A steam steriliser's door latches on an upright steel pin, 12 mm m6 and 55 mm long. Two equal lugs must hold that pin to the frame: 3,000 lugs a year.

Distances run backward from the pin's axis. A thin painted panel lies at 24 to 25.5 mm, with a window for each lug, 18 mm wide and 16.2 mm high. Behind it, at 40.5 mm, begins the frame plate of 15 mm steel. It has a 9.98 mm reamed through hole opposite the centre of each window, and can be reached from behind. These centres lie 19.1 mm above and below the pin's middle.

A claw 19.2 mm thick hooks round the middle of the pin and must pass freely. In front, the door's bars come within 11 mm of the axis.

Steam pulls the pin forward with 5.9 kN, and the proof test triples it. The pin must not shift sideways, or the claw no longer closes properly.

Each lug takes half the pull, 2.94 kN, straight back into the frame plate. A flat piece with an eye and a tail does that. I laser cut it from S355 and grind it to 14.2 mm.

The tail is 16 mm wide, so it passes its window with 1 mm all round and stands on the plate itself; the thin panel carries nothing. The eye has a radius of 9.5 mm, which leaves 1.5 mm to the door's bars. Beside the bore it sees 2,940 N / (7.0 × 14.2 mm) = 30 MPa, or 89 in the proof test.

The bore is reamed to 11.97 mm, so the pin is pressed in and ties both lugs together. At 12.007 to 12.018 mm the pin is 0.3 to 0.4 % larger than the bore, and S355 yields at 355 / 210,000 = 0.17 %, so the steel round the bore yields a little as the pin goes in. The eye still holds: the steel is ductile, and its section beside the bore carries 355 MPa × 7.0 × 14.2 mm = 35 kN, against 8.8 kN in the proof test.

An M8 bolt from behind holds the lug: 2,940 N / 36.6 mm² = 80 MPa. It runs through a hollow 10 mm dowel in the plate's hole. The dowel enters a 10.02 mm seat in the tail and fixes the lug sideways, which a bolt in a clearance hole would not.

The model, in OpenSCAD:

```openscad
// Keeper lug. The pin's axis is z, +y runs back to the frame plate, and z = 0 is the lug's lower face.
// FACE, PLATE_Y and KEEPER are places in the cabinet: x from its left side, y from its front.

$fn = 96;

eps = 0.01;
SKIN = 1;
FACE = SKIN;
RIM_T = 17;
RIM_FACE = -2.5;
HEAT_BREAK = 3;
PLATE_Y = RIM_FACE + RIM_T + HEAT_BREAK;  // the frame plate's front face, 3 mm behind the chamber's hot rim
KEEPER = [339, -23];
LUG_T = 14.2;
KEEPER_R = 9.5;
LUG_TAIL = 16;
LUG_THREAD = 21;
KEEPER_SEAT = 11.97;
DOWEL_OUT = 6;
LUG_SEAT = 10.02;

// Blind hole along +z that ends in the drill's point.
module drilled(d, depth) {
    rotate_extrude()
        polygon([[0, -eps], [d / 2, -eps], [d / 2, depth], [0, depth + 0.3 * d]]);
}

module tapped(d, core, thread, depth) {
    drilled(core, depth);
    translate([0, 0, -eps])
        cylinder(d = d, h = thread + eps);
}

// An eye round the origin, whose tail passes the front panel and takes a hollow dowel and its bolt; y is the eye's place in the cabinet.
module lug(y, r, pin) {
    side = [
        [r, 0],
        [r, FACE - y - 14],
        [LUG_TAIL / 2, FACE - y - 6],
        [LUG_TAIL / 2, PLATE_Y - y]
    ];

    difference() {
        linear_extrude(LUG_T) {
            circle(r);
            polygon(concat(side, [for (i = [3:-1:0]) [-side[i][0], side[i][1]]]));
        }

        translate([0, 0, -eps])
            cylinder(d = pin, h = LUG_T + 2 * eps);

        translate([0, PLATE_Y - y, LUG_T / 2])
            rotate([90, 0, 0]) {
                tapped(8, 6.8, LUG_THREAD, LUG_THREAD + 2);
                drilled(LUG_SEAT, DOWEL_OUT + 1);
            }
    }
}

lug(KEEPER[1], KEEPER_R, KEEPER_SEAT);
```
